Design the foot rail of a sliding wardrobe door, which houses the two rollers that carry its 11 kg. Heights start at the rail's lower edge; depths at the door's mid-plane.

Stiles: 25 thick, inner edges 415 apart, mortised to suit you. Each has an 8 mm hole at height 29 for a long hex key.

Rollers, bought, plate and housing both round-ended: plate 80 × 15.8 × 1.5 with 3 mm screws 64 apart; housing 46 × 11.8 × 35 high; height screw in the housing's end at 29. Spread them well apart.

First slat: its front lip hangs down to 100.5, with its back 4.1 in front of the mid-plane. Behind the lip there's room up to 109.5. Under every slat the door shows a hollow 35 high, cut back to 3.9 in front of the mid-plane with a 6 mm radius at its foot, and the rail must continue that pattern. Yearly need: 400.

The hex keys come in through the foot of the stiles, so the joints have to go above them. The tenons start at 42, which is 9 over the hex key's hole, and run up to the rail's top. They are 7.8 thick, a third of the door, and 38 long.

The rollers sit 160 either side of the middle, where their plates end about 7 from the rail's ends. Each has a shallow seat for its plate and a pocket 46.2 × 12 and 35.5 deep, which leaves walls of 6.5. An 8 mm hole from each end at height 29 leads the key to the height screw.

The rail is 108.5 high, so it passes 8 behind the slat's lip and leaves 1 for swelling. Its front is relieved from 65.5 upward, with a 6 mm radius at the foot, to repeat the hollow.

Teak, sawn, routed, drilled in a jig and oiled.

The part in CadQuery (millimetres):

```python
"""Door bottom rail."""

import cadquery as cq

EASE = 1.5
FIT = 0.2
PLAY = 0.5
SMALL_D = 3
SMALL_L = 20
PILOT = {4: 2.8, 3.5: 2.5, 3: 2.1}
HEIGHT = 2000
PLINTH_H = 95
FLOOR_T = 25
TOP_T = 45
DECK, CEILING = PLINTH_H + FLOOR_T, HEIGHT - TOP_T
DOOR_W, STILE_W, TOP_RAIL_H, DOOR_GAP = 565, 75, 75, 8
HEAD_GAP = 2.5  # half the depth of the wheels' flanges, so a door can't jump its rib
SLATS, SLAT_PITCH, RELIEF, COVE_R = 17, 97, 35, 6
DOOR_T = 25
SLAT_LAP = 8
MORTISE_W = 8
TENON_L = 38
FOOT_SHOULDER = 42
ROLLER_X = 160
ROLLER_L, ROLLER_W, ROLLER_H, PLATE_L, PLATE_W, PLATE_T, PLATE_SCREW = 46, 12, 35, 80, 16, 1.5, 32
ADJUST_Z, ADJUST_HOLE = 29, 8  # a hex key through the door's edge winds each wheel up to 7 in or 3 out, to hang the door and plumb it
DOOR_Z = DECK + DOOR_GAP
DOOR_H, RAIL_L = CEILING - HEAD_GAP - DOOR_Z, DOOR_W - 2 * STILE_W
TOP_RAIL_Z = DOOR_H - TOP_RAIL_H
SLAT_Z = TOP_RAIL_Z - SLATS * SLAT_PITCH
WEB = (MORTISE_W - FIT) / 2  # half the thickness of tenons and slat tongues


def plank(length, thickness, height):
    """A planed board, with its four long edges eased."""
    return (
        cq.Workplane("XY")
        .box(length, thickness, height, centered=(True, True, False))
        .edges("|X")
        .fillet(EASE)
    )


def cove(face, z):
    """The relief along the upper edge of a slat or bottom rail, whose shadow line lies at z."""
    return (
        cq.Workplane("XY")
        .box(2 * DOOR_W, -2 * face, 2 * RELIEF, centered=(True, True, False))
        .edges("|X")
        .fillet(COVE_R)
        .translate((0, face - WEB, z - RELIEF))
    )


tenons = (
    cq.Workplane("XY", origin=(0, 0, FOOT_SHOULDER))
    .box(RAIL_L + 2 * TENON_L, 2 * WEB, SLAT_Z + SLAT_LAP - FOOT_SHOULDER, centered=(True, True, False))
)

rollers = [(-ROLLER_X, 0), (ROLLER_X, 0)]
screws = [(x + side * PLATE_SCREW, 0) for x, _ in rollers for side in (-1, 1)]

plates = cq.Workplane("XY").pushPoints(rollers).slot2D(PLATE_L + FIT, PLATE_W).extrude(PLATE_T)
pockets = cq.Workplane("XY").pushPoints(rollers).slot2D(ROLLER_L + FIT, ROLLER_W).extrude(ROLLER_H + PLAY)
pilots = cq.Workplane("XY").pushPoints(screws).circle(PILOT[SMALL_D] / 2).extrude(SMALL_L + 1)
adjuster = (
    cq.Workplane("YZ", origin=(ROLLER_X, 0, ADJUST_Z))
    .circle(ADJUST_HOLE / 2)
    .extrude(RAIL_L / 2 - ROLLER_X)
)

rail = (
    plank(RAIL_L, DOOR_T, SLAT_Z + SLAT_LAP)
    .cut(cove(-DOOR_T / 2, SLAT_Z))
    .union(tenons)
    .cut(plates)
    .cut(pockets)
    .cut(pilots)
    .cut(adjuster)
    .cut(adjuster.mirror("YZ"))
)

result = rail
```
